Background: a feeder controller takes its sensor plugs at one end of an aluminium case. This plate closes that end, carries the plugs' screw posts and holds the box to its frame.

Requirements, from the outer face, the middle and the frame's surface (x, z):
- Case 106 mm wide, z = 2.5 to 57.5, top corners R3; side grooves 0.4 deep, R1.5, at 6, 9 and 12 mm from its top and bottom.
- Countersunk M3 case screws at x = ±48.5, z = 6 and 54; they also earth the plate.
- Two 15-contact sockets (IEC 60807-3, shell E) behind the plate at (±23, 41.6), wide side down, shells 7.9 mm high; 4-40 posts 12.5 mm either side of each.
- M4 frame holes at x = ±41, 6.7 mm out from the face.
- A snagged cable at the far end can load this end with 100 N along the box and 36 N upwards.
- Yearly need: 3,000.

Folding the foot from the same sheet as the plate saves a joint and needs only laser and brake. The sheet is 5052-H32, 1.5 mm thick.

With 100 N acting at the lower case screws, 5.3 mm above the middle of the foot's thickness, and 36 N on its 6.7 mm lever, the bend carries about 770 N mm. Over the 106 mm width that is some 19 MPa, far below yield.

The D-shaped openings are 11.4 mm high, 1.75 mm clear above and below the socket's shell, because the plug's own shell passes round it. The post holes are 3.2 mm for a 2.84 mm thread. The posts clamp the sockets to the plate, so plugging forces go into metal and not only into solder.

The slots are 5 mm wide for M4 and 13 mm long, to take up error across the frame. The countersinks are cut after bending and kept free of anodising, which would break the earth path.

The part in FreeCAD (millimetres):

```python
"""Signal plate."""

import math

import FreeCAD as App
import Part
from FreeCAD import Vector

WIDTH = 106
HEIGHT = 55
CORNER = 3
LIFT = 2.5  # air gap under the case
TOP = LIFT + HEIGHT
FLUTE_HEIGHTS, FLUTE_R, FLUTE_DEPTH = (6, 9, 12), 1.5, 0.4
PORT_X = 48.5
PORT_Z = 3.5
M3_CLEAR = 3.4
M3_SINK = 5.8
PLATE = 1.5
BEND_R = PLATE  # the tightest bend that this alloy bears
FOOT, FOOT_R = 13.5, 7
FOOT_HOLES_Y, FOOT_HOLE, FOOT_SLOT, FOOT_SLOT_X = 6.7, 4, (13, 5), 41  # slots for M4 screws
CASE_SCREWS = [(x, z) for z in (LIFT + PORT_Z, TOP - PORT_Z) for x in (-PORT_X, PORT_X)]
DSUB_POSTS, DSUB_AXIS, DSUB_CUT = 25, 6.3, (19.6, 11.4)  # IEC 60807-3 shell E
POST_HOLE = 3.2
CHANNELS = (-23, 23)
BOARD = 1.6
STANDOFF = 8
CONTROL_Z = TOP - STANDOFF - BOARD
SIGNAL_Z = CONTROL_Z - DSUB_AXIS
X_AXIS, Y_AXIS = Vector(1, 0, 0), Vector(0, 1, 0)


def flute_centres(heights):
    """The centres on the right side."""
    return [Vector(WIDTH / 2 + FLUTE_R - FLUTE_DEPTH, 0, z) for z in heights]


def d_shape(width, height):
    """A prism with the outline of a D-sub shell, wide side down."""
    bottom = (width + 0.8) / 2
    top = bottom - height / math.tan(math.radians(80))
    outline = Part.makePolygon([
        Vector(-bottom, 0, -height / 2),
        Vector(bottom, 0, -height / 2),
        Vector(top, 0, height / 2),
        Vector(-top, 0, height / 2),
        Vector(-bottom, 0, -height / 2),
    ])
    prism = Part.Face(outline).extrude(Vector(0, PLATE, 0))
    corners = [e for e in prism.Edges if e.Length < PLATE + 0.01]
    return prism.makeFillet(2.5, corners)


def signal_cutouts():
    cutouts = []
    for x in CHANNELS:
        cutouts.append(d_shape(*DSUB_CUT).translated(Vector(x, 0, SIGNAL_Z)))
        for post_x in (x - DSUB_POSTS / 2, x + DSUB_POSTS / 2):
            cutouts.append(Part.makeCylinder(POST_HOLE / 2, PLATE, Vector(post_x, 0, SIGNAL_Z), Y_AXIS))
    return cutouts


def plate_upright(cutouts):
    """The plate above its bend; its edges follow the flutes of the shells."""
    bottom = PLATE + BEND_R
    upright = Part.makeBox(WIDTH, PLATE, TOP - bottom, Vector(-WIDTH / 2, 0, bottom))
    corners = [e for e in upright.Edges if e.Length < PLATE + 0.01 and e.CenterOfMass.z > TOP - 0.01]
    upright = upright.makeFillet(CORNER, corners)
    for centre in flute_centres([z for h in FLUTE_HEIGHTS for z in (LIFT + h, TOP - h)]):
        flute = Part.makeCylinder(FLUTE_R, PLATE, centre, Y_AXIS)
        upright = upright.cut(flute).cut(flute.mirror(Vector(0, 0, 0), X_AXIS))
    for cutout in cutouts:
        upright = upright.cut(cutout)
    return upright


def foot_slot(x, y):
    length, width = FOOT_SLOT
    r = width / 2
    left, right = x - length / 2 + r, x + length / 2 - r
    outline = Part.Wire([
        Part.LineSegment(Vector(left, y - r, 0), Vector(right, y - r, 0)).toShape(),
        Part.Arc(Vector(right, y - r, 0), Vector(right + r, y, 0), Vector(right, y + r, 0)).toShape(),
        Part.LineSegment(Vector(right, y + r, 0), Vector(left, y + r, 0)).toShape(),
        Part.Arc(Vector(left, y + r, 0), Vector(left - r, y, 0), Vector(left, y - r, 0)).toShape(),
    ])
    return Part.Face(outline).extrude(Vector(0, 0, PLATE))


def plate_foot():
    foot = Part.makeBox(WIDTH, FOOT - BEND_R, PLATE, Vector(-WIDTH / 2, -FOOT, 0))
    corners = [e for e in foot.Edges if e.Length < PLATE + 0.01 and e.CenterOfMass.y < -FOOT + 0.01]
    foot = foot.makeFillet(FOOT_R, corners)
    foot = foot.cut(Part.makeCylinder(FOOT_HOLE / 2, PLATE, Vector(0, -FOOT_HOLES_Y, 0)))
    for x in (-FOOT_SLOT_X, FOOT_SLOT_X):
        foot = foot.cut(foot_slot(x, -FOOT_HOLES_Y))
    return foot


def plate_bend():
    """A quarter turn from the foot to the upright."""
    section = Part.makePolygon([
        Vector(-WIDTH / 2, -BEND_R, 0),
        Vector(WIDTH / 2, -BEND_R, 0),
        Vector(WIDTH / 2, -BEND_R, PLATE),
        Vector(-WIDTH / 2, -BEND_R, PLATE),
        Vector(-WIDTH / 2, -BEND_R, 0),
    ])
    return Part.Face(section).revolve(Vector(0, -BEND_R, PLATE + BEND_R), X_AXIS, 90)


plate = plate_bend().fuse(plate_upright(signal_cutouts())).fuse(plate_foot()).removeSplitter()

for x, z in CASE_SCREWS:
    at = Vector(x, 0, z)
    plate = plate.cut(Part.makeCylinder(M3_CLEAR / 2, PLATE, at, Y_AXIS))
    plate = plate.cut(Part.makeCone(M3_SINK / 2, 0, M3_SINK / 2, at, Y_AXIS))  # 90 degrees

result = plate
Part.show(result)
```
